- Upright of a rolling medical stand. It joins a cast base to a head piece that carries an arm, a push handle and a screen.
- Datum: centre of the base's seat. The head piece's underside lies 761 mm above it.
- Base and head piece each have four holes for M8 bolts at x ±39, y ±34 mm, and seats for two 4 mm dowels at x 0, y ±51.
- A flat rear panel of the cabinet touches the column 55 mm in front of its centre. It is held by M5 screws on the centreline at heights 33, 198 and 443.
- Cables of 7, 6 and 4 mm enter through the panel's 25 mm hole at height 165 and leave at the top.
- Room: the base's seat, 142 x 124 mm.
- Load: 150 N, level, 773 mm up, or 160 N m of bending when someone leans on the arm.
- Wiped with disinfectant. 150 a year.

The same bolt pattern at both ends and a constant cable duct between them call for a profile. The column is an aluminium 6063 extrusion, sawn to 761 mm; 150 a year is 114 m, enough to pay for a simple die.

The section is 128 x 110 mm with bulging sides and 2.5 mm walls. 160 N m over the 108 mm between front and back walls is 1.5 kN, or about 8 MPa beside the cable hole, so strength doesn't set the wall.

Four 15 mm bosses run the full length with 6.8 mm cores, so the M8 threads, 24 mm deep at each end, need no drilling first. Ribs 14 mm wide stand inside front and back, and make the wall 8 mm thick there. They give the M5 screws thread and hold the dowels, whose 3.98 mm holes are a press fit, 7 mm deep. Drilling and tapping are done in a jig. Powder coating stands the wiping.

CAD program (CadQuery, mm):

```python
"""Column."""

import cadquery as cq

TAP_DRILL = {3: 2.5, 4: 3.3, 5: 4.2, 6: 5, 8: 6.8, 10: 8.5, 12: 10.2}
DOWEL_L = 12
DOWEL_TIGHT = 3.98
DOWEL_DEEP = DOWEL_L / 2 + 1


def mirrored(*points):
    """Each point and its twin on the other side of x = 0."""
    return [(side * x, *rest) for x, *rest in points for side in (1, -1)]


def corners(x, y, about=(0, 0)):
    return [(about[0] + a * x, about[1] + b * y) for b in (-1, 1) for a in (1, -1)]


DECK_Z = 207
COLUMN_TOP = 968
COLUMN_HALF_W, COLUMN_HALF_D, COLUMN_FRONT_R, COLUMN_SIDE_R, COLUMN_CORNER_R, COLUMN_WALL = 64, 55, 150, 88, 10, 2.5
COLUMN_L = COLUMN_TOP - DECK_Z
SEAM_AT, SEAM_D = (49.6, -46.2), 3
PORTS, PORT_BOSS_D, PORT_THREAD = corners(39, 34), 15, 24
RIB_W, RIB_T = 14, 8
COLUMN_DOWELS = [(0, side * (COLUMN_HALF_D - RIB_T / 2)) for side in (1, -1)]  # pressed into both ends; base and head piece take the first in a slot
PANEL_SCREWS = [(0, z) for z in (240, 405, 650)]
HARNESS_HOLE, HARNESS_HOLE_D = (0, 372), 25


def drill(plane, points, d, depth):
    return plane.pushPoints(points).circle(d / 2).extrude(depth)


def column_outline(grow=0):
    """Four bulging sides with round corners."""
    outline = cq.Sketch().rect(4 * COLUMN_HALF_W, 4 * COLUMN_HALF_D)
    for side in (1, -1):
        front = cq.Location((0, side * (COLUMN_HALF_D - COLUMN_FRONT_R), 0))
        flank = cq.Location((side * (COLUMN_HALF_W - COLUMN_SIDE_R), 0, 0), (0, 0, 1), 90)
        outline.push([front]).circle(COLUMN_FRONT_R + grow, mode="i").reset()
        outline.push([flank]).circle(COLUMN_SIDE_R + grow, mode="i").reset()
    return outline.vertices().fillet(COLUMN_CORNER_R + grow).reset()


def column_cavity():
    cavity = (
        column_outline(-COLUMN_WALL)
        .push(PORTS)
        .circle(PORT_BOSS_D / 2, mode="s")
        .reset()
        .push([(x * 1.2, y * 1.2) for x, y in PORTS])
        .circle(PORT_BOSS_D / 2 + 2, mode="s")
        .reset()
        .push([(0, COLUMN_HALF_D), (0, -COLUMN_HALF_D)])
        .rect(RIB_W, 2 * RIB_T, mode="s")
        .reset()
    )
    rounded = (
        corners(RIB_W / 2, COLUMN_HALF_D - RIB_T)
        + corners(PORTS[0][0] - 4, COLUMN_HALF_D)
        + corners(COLUMN_HALF_W, -PORTS[0][1] - 4)
    )
    for x, y in rounded:
        cavity.vertices(cq.selectors.NearestToPointSelector((x, y, 0))).fillet(2).reset()
    return cavity


column = (
    cq.Workplane("XY")
    .placeSketch(column_outline())
    .extrude(COLUMN_L)
    .cut(cq.Workplane("XY").placeSketch(column_cavity()).extrude(COLUMN_L))
    .cut(drill(cq.Workplane("XY"), PORTS, TAP_DRILL[8], COLUMN_L))
    .cut(drill(cq.Workplane("XY"), mirrored(SEAM_AT), SEAM_D, COLUMN_L))
)

for z, way in ((0, 1), (COLUMN_L, -1)):
    end = cq.Workplane("XY", origin=(0, 0, z))
    column = column.cut(drill(end, PORTS, 8, way * PORT_THREAD))
    column = column.cut(drill(end, COLUMN_DOWELS, DOWEL_TIGHT, way * DOWEL_DEEP))

column_front = cq.Workplane("XZ", origin=(0, -COLUMN_HALF_D, -DECK_Z))
column = column.cut(drill(column_front, PANEL_SCREWS, 5, -(RIB_T + 1)))
column = column.cut(drill(column_front, [HARNESS_HOLE], HARNESS_HOLE_D, -(RIB_T + 4)))

result = column
```
